Behind a window in a delivery robot's rear cover sit its main switch and its charging socket, and this part holds both. It stands on a flat steel foot, z = 0, where two M5 screws at x = ±55, y = 218 are already in use and can be shared. The window is 84 x 36 mm, centred at x = 0, z = 85, and the cover's inside lies at about y = 247 there. The round switch needs a 20.2 mm hole and the threaded socket one of 16.2 mm. Hands push at both with about 50 N, the area is mopped round, and the part can be seen through the window. 2,000 are needed a year.

An angle with one bend does this: a foot under the two shared screws and an upright face behind the window. It is laser-cut from 3 mm steel and powder coated, since it shows.

The face stands at y = 238, 9 mm inside the cover, so the switch's rim and the socket's nut don't touch the plastic. The two holes are 44 mm apart, symmetrical about the window's centre, which leaves room for fingers and for the socket's nut. The face is 128 mm wide and 110 mm high, so its edges stay out of sight behind the window.

A push of 50 N at 85 mm height gives 4.3 N·m at the bend, over 128 x 3²/6 = 192 mm³. That is 22 MPa, far below the 235 MPa or so at which mild steel yields. With 128 x 3³/12 = 288 mm⁴, the face bends by 50 x 85³/(3 x 210,000 x 288) = 0.17 mm, and the foot's bending between screws and face adds about 0.1 mm, so the panel hardly gives when a plug goes in.

CAD program (CadQuery, mm):

```python
"""Rear panel. Stands on a flat steel foot at z = 0, and carries the main switch and the charging socket."""

import cadquery as cq

SKIRT_Z = 26
PANEL_Z = 120
PANEL_PITCH = 44
PLATE_T = 6
SHEET_T = 3
PLATE_TOP = SKIRT_Z + PLATE_T
BRIDGE_SCREW = (55, 53)
PANEL_Y = 238
ARM_X = 140
CASTOR = (ARM_X, 165)
CLEAR = {3: 3.4, 4: 4.5, 5: 5.5, 6: 6.6}
SIDES = (1, -1)

foot_y, z = CASTOR[1] + BRIDGE_SCREW[1], PANEL_Z - PLATE_TOP - SHEET_T

# the inside radius of the bend is one thickness
panel = (
    cq.Workplane("YZ")
    .moveTo(foot_y - 9, 0)
    .lineTo(PANEL_Y - 2 * SHEET_T, 0)
    .tangentArcPoint((PANEL_Y, 2 * SHEET_T), relative=False)
    .lineTo(PANEL_Y, z + 25)
    .lineTo(PANEL_Y - SHEET_T, z + 25)
    .lineTo(PANEL_Y - SHEET_T, 2 * SHEET_T)
    .tangentArcPoint((PANEL_Y - 2 * SHEET_T, SHEET_T), relative=False)
    .lineTo(foot_y - 9, SHEET_T)
    .close()
    .extrude(BRIDGE_SCREW[0] + 9, both=True)
    .edges("|Y and >Z")
    .fillet(12)
)

panel = panel.cut(
    cq.Workplane("XY")
    .pushPoints([(s * BRIDGE_SCREW[0], foot_y) for s in SIDES])
    .circle(CLEAR[5] / 2)
    .extrude(SHEET_T)
)

for s, d in ((1, 16.2), (-1, 20.2)):  # GX16 socket, round rocker switch
    panel = panel.cut(
        cq.Workplane("XZ", origin=(s * PANEL_PITCH / 2, PANEL_Y, z))
        .circle(d / 2)
        .extrude(SHEET_T)
    )

result = panel
```
